- Hand lever of a quarter-turn valve: 59 N m at the stem, with at most 350 N at the middle of the grip.
- Datum: stem axis; heights from the ring on the stem that carries the lever. Millimetres.
- Stem: 15.95, top at 30.5. Key 5 wide, its top 10 from the axis, from 3.5 up, on the grip's side. Dimple for a 4 mm dog point opposite, at 12.5. The ring reaches 11.3 from the axis.
- Trigger: 10 thick, from 55 to 247 along the lever, on a 4 mm pin at 100 out and 2.5 high. It needs 15 of height over the pin; its fingers' pad starts at 179.
- Spring above the trigger: 9.5 wide, 170 out, top at 20.
- Stop tabs: 46 to 60 from the stem, up to 6.5 high; faces 16 and 17.2 off the lever's centre line.
- Reach at most 300.
- Weather, gloves; 3,000 a year, low cost.

The fingers' pad sets the hand's place, about 213 mm out, so 59 N m takes 277 N. The lever ends at 264 mm, with a bead that keeps the hand from slipping off.

Strength is no problem: beside the trigger's pivot the bending stress is only about 12 MPa. So I choose sand-cast ductile iron, painted, for its price. It parts at mid-height with 1.5° of draft.

A channel 10.6 mm wide is milled from below and holds the trigger between two cheeks, which also take the latch's side load. A shallow pocket in its roof holds the spring.

The hub's bore is reamed and its keyway broached. A spot face underneath rests on the stem's ring and sets the latch's height. From the heel a tapped M6 hole takes the dog-point screw, so the lever can't lift. The sides narrow to about 15.6 mm where the tabs stand.

CAD program (FreeCAD, mm):

```python
"""Lever. Heights count from its parting line, 12.5 above the ring on the stem."""

import math
import FreeCAD as App
import Part
from FreeCAD import Vector

DRAFT = 1.5
RING_DRAFT = 3
BORE_D = 16
KEY_W = 5
KEY_ROOF = 10.3
CLIP_ROOM_D = 24.5
LEVER_L = 263
BEAD_D = 27.5
BEAD_L = 4.5
HEEL_X, HEEL_R, HEEL_CORNER = -17, 30, 5
LEVER_ARM = [  # sections: x, half width, top, bottom, upper radius, lower radius
    (10, 17, 10, -14, 3, 2),
    (20, 16.5, 10, -12.5, 3, 2),
    (88, 14.5, 10.5, -10.5, 3.5, 2),
    (96, 14.5, 10.5, -15, 3.5, 2),
    (130, 13.5, 11, -14.5, 4.5, 2),
]
LEVER_GRIP = [
    LEVER_ARM[-1],
    (152, 13, 11.5, -13, 6.5, 3),
    (174, 12, 11.5, -10.5, 9.5, 9),
    (196, 12, 12, -10.5, 11, 10),
    (218, 12, 12.5, -11, 11, 10.5),
    (240, 12.3, 12.5, -11.5, 11.5, 11),
    (260, 12.5, 12.5, -12, 11.5, 11),
]
PIVOT_X = 100
PIVOT_DROP = 10
PIVOT_D = 4
CHANNEL_W, CHANNEL_FROM, CHANNEL_TO, CHANNEL_ROOF = 10.6, 55, 257, 5
POCKET_D, POCKET_DEPTH = 10, 2.5  # seat for the spring
SPOT_Z = -12.5  # the hub's spot face rests on the ring on the stem, which sets the height of the latch
SET_D = 6
SPRING_X = 70


def tan(degrees):
    return math.tan(math.radians(degrees))


def line(start, end):
    return Part.LineSegment(start, end).toShape()


def arc(start, middle, end):
    return Part.Arc(start, middle, end).toShape()


def lever_section(x, half, top, bottom, upper, lower):
    side = [(half - abs(z) * tan(DRAFT), z) for z in (bottom, 0, top)]
    points = [Vector(x, y, z) for y, z in side + [(-y, z) for y, z in side[::-1]]]
    radii = [lower, 0, upper, upper, 0, lower]

    corners = []  # start, middle and end of the rounding at each point
    for i, (point, radius) in enumerate(zip(points, radii)):
        back = (points[i - 1] - point).normalize()
        ahead = (points[(i + 1) % len(points)] - point).normalize()
        if radius == 0:
            corners.append((point, None, point))
            continue
        angle = back.getAngle(ahead) / 2
        length = radius / math.tan(angle)
        inward = (back + ahead).normalize()
        corners.append((
            point + back * length,
            point + inward * (radius / math.sin(angle) - radius),
            point + ahead * length,
        ))

    edges = []
    for i, (start, middle, end) in enumerate(corners):
        if middle is not None:
            edges.append(arc(start, middle, end))
        edges.append(line(end, corners[(i + 1) % len(corners)][0]))
    return Part.Wire(edges)


def hub_section(z):
    """The heel's outline at height z, closed straight across the middle of the hub."""
    inset = abs(z) * tan(DRAFT)
    half = LEVER_ARM[0][1]
    middle = HEEL_X + HEEL_R
    corner_y = half - HEEL_CORNER
    reach = math.sqrt((HEEL_R - HEEL_CORNER) ** 2 - corner_y**2)
    corner_x = middle - reach
    angle = math.atan2(corner_y, reach)  # where the corner meets the heel
    halfway = (angle + math.pi / 2) / 2
    heel_r = HEEL_R - inset
    corner_r = HEEL_CORNER - inset
    side = [
        (middle, half - inset),
        (corner_x, half - inset),
        (corner_x - corner_r * math.cos(halfway), corner_y + corner_r * math.sin(halfway)),
        (middle - heel_r * math.cos(angle), heel_r * math.sin(angle)),
    ]
    a, b, c, d = [Vector(x, y, z) for x, y in side]
    e, f, g, h = [Vector(x, -y, z) for x, y in side]
    return Part.Wire([
        line(a, b),
        arc(b, c, d),
        arc(d, Vector(HEEL_X + inset, 0, z), h),
        arc(h, g, f),
        line(f, e),
        line(e, a),
    ])


def lever_casting():
    x, half, top, bottom, upper, lower = LEVER_ARM[0]
    # drafted both ways from the parting
    casting = Part.makeLoft([hub_section(z) for z in (bottom, 0, top)], True, True)
    casting = casting.cut(
        Part.makeBox(2 * HEEL_R, 4 * HEEL_R, 4 * HEEL_R, Vector(x, -2 * HEEL_R, -2 * HEEL_R))
    )
    for z, radius in ((top, upper), (bottom, lower)):
        rim = [
            edge
            for edge in casting.Edges
            if abs(edge.CenterOfMass.z - z) < 1e-4 and edge.CenterOfMass.x < x - 1e-4
        ]
        casting = casting.makeFillet(radius, rim)

    arm = Part.makeLoft([lever_section(*section) for section in LEVER_ARM], True, True)
    grip = Part.makeLoft(
        [lever_section(*section) for section in LEVER_GRIP], True, False, False, 8
    )

    # the bead at the grip's end
    rim = (BEAD_D - BEAD_L) / 2
    start = Vector(LEVER_L - BEAD_L, rim, 0)
    end = Vector(LEVER_L, rim, 0)
    profile = Part.makePolygon([
        end,
        Vector(LEVER_L + rim * tan(RING_DRAFT), 0, 0),
        Vector(LEVER_L - BEAD_L, 0, 0),
        start,
    ])
    crest = arc(start, Vector(LEVER_L - BEAD_L / 2, BEAD_D / 2, 0), end)
    bead = Part.Face(Part.Wire(profile.Edges + [crest])).revolve(
        Vector(0, 0, 0), Vector(1, 0, 0), 360
    )
    return casting.fuse(arm).fuse(grip).fuse(bead)


def channel_cutter():
    start = CHANNEL_FROM + CHANNEL_W / 2
    end = CHANNEL_TO - CHANNEL_W / 2
    y, z = CHANNEL_W / 2, CHANNEL_ROOF
    outline = Part.Wire([
        line(Vector(start, -y, z), Vector(end, -y, z)),
        arc(Vector(end, -y, z), Vector(CHANNEL_TO, 0, z), Vector(end, y, z)),
        line(Vector(end, y, z), Vector(start, y, z)),
        arc(Vector(start, y, z), Vector(CHANNEL_FROM, 0, z), Vector(start, -y, z)),
    ])
    return Part.Face(outline).extrude(Vector(0, 0, -BEAD_D))


bore = Part.makeCylinder(BORE_D / 2, 4 * BEAD_D, Vector(0, 0, -2 * BEAD_D))
clip_room = Part.makeCylinder(CLIP_ROOM_D / 2, BEAD_D, Vector(0, 0, SPOT_Z - BEAD_D))
key = Part.makeBox(KEY_ROOF, KEY_W, 2 * BEAD_D, Vector(0, -KEY_W / 2, -BEAD_D))
channel = channel_cutter()  # channel for the trigger
pocket = Part.makeCylinder(
    POCKET_D / 2, POCKET_DEPTH, Vector(PIVOT_X + SPRING_X, 0, CHANNEL_ROOF)
)
pivot = Part.makeCylinder(
    PIVOT_D / 2, 2 * BEAD_D, Vector(PIVOT_X, -BEAD_D, -PIVOT_DROP), Vector(0, 1, 0)
)
set_hole = Part.makeCylinder(SET_D / 2, BEAD_D, Vector(0, 0, 0), Vector(-1, 0, 0))

lever = (
    lever_casting()
    .cut(bore)
    .cut(clip_room)
    .cut(key)
    .cut(channel)
    .cut(pocket)
    .cut(pivot)
    .cut(set_hole)
    .removeSplitter()
)

result = lever
Part.show(result)
```
